Please design the arm that hangs a fork from its shaft; two carry each fork, and we need 160 a year. Take the shaft axis as origin, with x outward and z up.

The shaft is 20 mm, with a 6 x 6 x 25 key standing 2.5 proud on its inward side. The fork is a 6 mm upright plate whose outer face lies at x = 29 and whose top edge is at z = -52. It has 9 mm holes at z = -63 and -103, and below them a window 37 wide with its upper edge at z = -120.

Each arm carries 319 N, at worst at x = -123, and passes on up to 59 N m.

The arm opens outward by 53.5° under a beam with a pocket 24 wide. At the narrowest setting the beam's outer face is at x = 11. Open space reaches z = 49 over its outer 10 mm, z = 39.7 over the next 12, and z = 34 over a further 6, where the pocket is 17 wide. The arm must slide along the shaft until it is set.

An arm that slides first and grips later wants a slit hub. I mill it from 6061 plate, 20 thick, which leaves 2 mm on each side in the pocket, and anodise it red. A 2 mm slit runs outward from the bore. An M8 screw at x = 19.5 closes it, while the key in its broached keyway takes the torque.

That screw's head would pass too close to the beam, so it stands in a spot face 1.5 deep. Its top edge then swings at a radius of 38.1, under the 39.7 limit.

The fork plate lies in a rebate, and its window hangs on a toe 4 mm deep at the arm's foot. The toe carries the weight, and two bolts take the tipping moment, with about 1.2 kN at most in either.

Behind the rebate the leg is 21.5 deep. At a bolt hole 11 mm of its width remains. The full 59 N m means 480 N at the fork's tips: 480 N x 163 mm / 847 mm³ = 92 MPa, well inside 6061's yield.

The part in CadQuery (millimetres):

```python
"""Arm. The slit hub grips the shaft and its key; the comb lies in the rebate and hangs on the toe below it."""

import cadquery as cq

CORE_D = 6.8
SHAFT_D = 20
KEY = 6
KEY_IN_HUB = 2.8
ARM_T = 20
HUB_R = 22
ARM_IN = 25
ARM_OUT = 50.5
ARM_END = -124.5
ARM_CHAMFER = 7
ARM_THROAT_R, ARM_SLIT, ARM_SCREW_X, ARM_TAP_TO, ARM_DRILL_TO = 16, 2, 19.5, -17, -19.5
ARM_SPOT_D, ARM_SPOT_DEEP = 15, 1.5  # the screw's head stands in a spot face, so that it swings clear of the cross member's pocket
COMB_T = 6
COMB_X = 29
COMB_TOP = -52
WINDOW_TOP = -120
BOLT_ZS = (-63, -103)
REBATE_TOP = COMB_TOP + 0.8
CLEARANCE = {3: 3.4, 4: 4.5, 5: 5.5, 6: 6.6, 8: 9, 10: 11}


def arm_outline():
    throat, back = ARM_IN - ARM_THROAT_R, ARM_OUT - HUB_R
    return (
        cq.Workplane("XZ")
        .moveTo(0, HUB_R)
        .threePointArc((-HUB_R, 0), (0, -HUB_R))
        .lineTo(throat, -HUB_R)
        .tangentArcPoint((ARM_IN, -HUB_R - ARM_THROAT_R), relative=False)
        .lineTo(ARM_IN, ARM_END)
        .lineTo(ARM_OUT - ARM_CHAMFER, ARM_END)
        .lineTo(ARM_OUT, ARM_END + ARM_CHAMFER)
        .lineTo(ARM_OUT, 0)
        .tangentArcPoint((back, HUB_R), relative=False)
        .close()
    )


arm = (
    arm_outline()
    .moveTo(0, 0)
    .circle(SHAFT_D / 2)
    .extrude(ARM_T / 2, both=True)
    .edges("%CIRCLE")
    .edges(cq.selectors.RadiusNthSelector(0))
    .chamfer(0.5)
)

slit = cq.Workplane("XY").box(2 * ARM_OUT, 2 * ARM_T, ARM_SLIT, centered=(False, True, True))
rebate = cq.Workplane("XY", origin=(COMB_X - 2 * COMB_T, 0, WINDOW_TOP)).box(
    2 * COMB_T, 2 * ARM_T, REBATE_TOP - WINDOW_TOP, centered=(False, True, False)
)
arm = arm.cut(slit).cut(rebate)

screw = cq.Workplane("XY", origin=(ARM_SCREW_X, 0, 0))
arm = (
    arm.cut(screw.circle(CLEARANCE[8] / 2).extrude(HUB_R))
    .cut(screw.circle(8 / 2).extrude(ARM_TAP_TO))  # M8
    .cut(screw.circle(CORE_D / 2).extrude(ARM_DRILL_TO))
)
spot = cq.Workplane("XY", origin=(ARM_SCREW_X, 0, HUB_R)).circle(ARM_SPOT_D / 2).extrude(-ARM_SPOT_DEEP)
bolts = (
    cq.Workplane("YZ", origin=(COMB_X, 0, 0))
    .pushPoints([(0, z) for z in BOLT_ZS])
    .circle(CLEARANCE[8] / 2)
    .extrude(ARM_OUT)
)
keyway = cq.Workplane("XY", origin=(-SHAFT_D / 2 - KEY_IN_HUB, 0, 0)).box(
    SHAFT_D / 2 + KEY_IN_HUB, 2 * ARM_T, KEY, centered=(False, True, True)
)

result = arm.cut(spot).cut(bolts).cut(keyway)
```
